The last segment of a prosthetic thumb, which meets the fingertips in a pinch. Datum: its joint, y toward the back of the thumb, z toward the tip.
- Thumb's long segment: two plates 10.6 mm apart inside, rounded to 3.3 mm radius at the joint and widening away from it on the palm side. They hold a 2 mm pin on which the tip turns, bent between 35 and 73° toward the palm.
- A flat bar 1.5 mm thick bends the tip through a 2 mm pin, 8 mm long, at y = −9.4, z = 4.2. It comes from the long segment's side, and its line passes at least 8.7 mm from the joint.
- A rubber cap 1.3 mm thick, glued on, covers the end from z = 18 to 34.4.
- A finger presses on the end with up to 8 N.
- 20 a year, indoors.

8 N at 34.4 mm is 275 N mm. The bar's line passes at least 8.7 mm from the joint, so the bar carries no more than about 32 N. Printed PETG does that easily, and the shape is settled by what it has to clear.

A tongue 10 mm wide goes between the plates with 0.3 mm on each side. It reaches down to the bar's pin and is split there by a 2.2 mm lane. Shallow recesses, 0.6 mm deep, leave 8.8 mm at that pin, so its 8 mm hold on both sides of the lane. The hole is 1.98 mm, tight; the joint's is 2.07 mm, free.

The wide body, about 16 mm, starts 7.5 mm beyond the joint and slopes back on the palm side, which lets it fold toward the plates. From z = 18 a core 1.3 mm smaller all round carries the cap flush. It is printed on its back, with the layers along the thumb.

The part in CadQuery (millimetres):

```python
"""Thumb tip."""

import math
import cadquery as cq

TIGHT = 1.98
FREE = 2.07
TIP_DOME = ((0, 1), (0.48, 0.89), (0.83, 0.67), (1, 0.36))  # share of the height, and of the section
CAP_WALL = 1.3
LANE = 2.2
ARM_HALF = 5
THUMB_TIP_PIN = (10.3, 66)
THUMB_TIP_ROWS = [(6, 16, -13, 2.4, 5), (15, 16.4, -12.6, 2.9, 6), (23, 15, -11.8, 2.3, 5.8), (30.5, 11.6, -10, 0.8, 4.6)]  # z, width, y from and to, radius
THUMB_TIP_L = 34.4
THUMB_CAP_Z = 18
PIN_RECESS = 4.4
EDGE = 0.4  # lead-in of the pin holes


def polar(radius, angle):
    return -radius * math.sin(math.radians(angle)), radius * math.cos(math.radians(angle))


def belt(plane, *wheels):
    """The outline that runs counter-clockwise round circles (u, v, radius): a negative radius is a hollow, none a sharp corner."""
    wheels = [(cq.Vector(w[0], w[1]), w[2] if len(w) > 2 else 0) for w in wheels]
    runs = []
    for (a, ra), (b, rb) in zip(wheels, wheels[1:] + wheels[:1]):
        way = b - a
        angle = math.atan2(way.y, way.x) - math.acos((ra - rb) / way.Length)
        out = cq.Vector(math.cos(angle), math.sin(angle))
        runs.append((a + out * ra, b + out * rb))
    outline = cq.Workplane(plane).moveTo(runs[0][0].x, runs[0][0].y)
    for (_, end), (onward, _) in zip(runs, runs[1:] + runs[:1]):
        outline = outline.lineTo(end.x, end.y)
        if (onward - end).Length > 1e-6:
            outline = outline.tangentArcPoint((onward.x, onward.y), relative=False)
    return outline.close()


def rounded(plane, *corners):
    """A polygon, counter-clockwise, through corners (u, v) or (u, v, radius)."""
    points, wheels = [cq.Vector(c[0], c[1]) for c in corners], []
    for before, here, after, corner in zip(points[-1:] + points, points, points[1:] + points[:1], corners):
        back, on = (before - here).normalized(), (after - here).normalized()
        radius = corner[2] if len(corner) > 2 else 0
        turn = on.cross(back).z
        centre = here + (back + on) * (radius / abs(turn)) if radius else here
        wheels.append((centre.x, centre.y, math.copysign(radius, turn)))
    return belt(plane, *wheels)


def section(z, width, y0, y1, radius):
    plane = cq.Plane(origin=(0, 0, z), xDir=(1, 0, 0), normal=(0, 0, 1))
    return rounded(plane, (-width / 2, y0, radius), (width / 2, y0, radius), (width / 2, y1, radius), (-width / 2, y1, radius)).val()


def dome(z, width, y0, y1, radius, height):
    """Sections that close a fingertip."""
    y = (y0 + y1) / 2
    return [section(z + height * rise, width * f, y + (y0 - y) * f, y + (y1 - y) * f, radius * f) for rise, f in TIP_DOME]


def cross_hole(part, diameter, width, point):
    """A pin hole across a piece of that width, with a lead-in on the side where the pin goes in."""
    return (
        part.copyWorkplane(cq.Workplane("YZ", origin=(width / 2, 0, 0)))
        .pushPoints([point])
        .cskHole(diameter, diameter + 2 * EDGE, 90)
    )


def thumb_end(inset, z=(THUMB_CAP_Z, THUMB_TIP_L + 1)):
    """A length of the thumb's tip, or of the core that lies inset within its cap."""
    rows = [(height, width - 2 * inset, y0 + inset, y1 - inset, radius - inset) for height, width, y0, y1, radius in THUMB_TIP_ROWS]
    body = cq.Solid.makeLoft([section(*row) for row in rows])
    end = cq.Solid.makeLoft(dome(*rows[-1], THUMB_TIP_L - inset - rows[-1][0]))
    length = cq.Workplane("XY", origin=(0, 0, z[0])).box(40, 40, z[1] - z[0], centered=(True, True, False))
    return cq.Workplane(obj=body).union(cq.Workplane(obj=end)).intersect(length)


bar_pin = polar(*THUMB_TIP_PIN)
tongue = belt("YZ", (0, 0, 2.9), (1.5, 14), (-11.6, 18), (*bar_pin, 3.3)).extrude(ARM_HALF, both=True)
lane = cq.Workplane("XY", origin=(0, -15, -5)).box(LANE, 11, 12.5, centered=(True, False, False))

tip = (
    thumb_end(0, (0, THUMB_CAP_Z))
    .union(thumb_end(CAP_WALL))
    .cut(rounded("YZ", (-15, 0), (5, 0), (5, 7.5), (-5, 8, 8), (-15, 16)).extrude(15, both=True))
    .union(tongue)
    .cut(lane)
)
tip = cross_hole(tip, FREE, 2 * ARM_HALF, (0, 0))
tip = cross_hole(tip, TIGHT, 2 * ARM_HALF - 1.2, bar_pin)
for side in (-1, 1):
    recess = (
        cq.Workplane("YZ", origin=(side * (ARM_HALF - 0.6), 0, 0))
        .moveTo(*bar_pin)
        .circle(PIN_RECESS / 2)
        .extrude(side * 0.6)
    )
    tip = tip.cut(recess)

result = tip
```
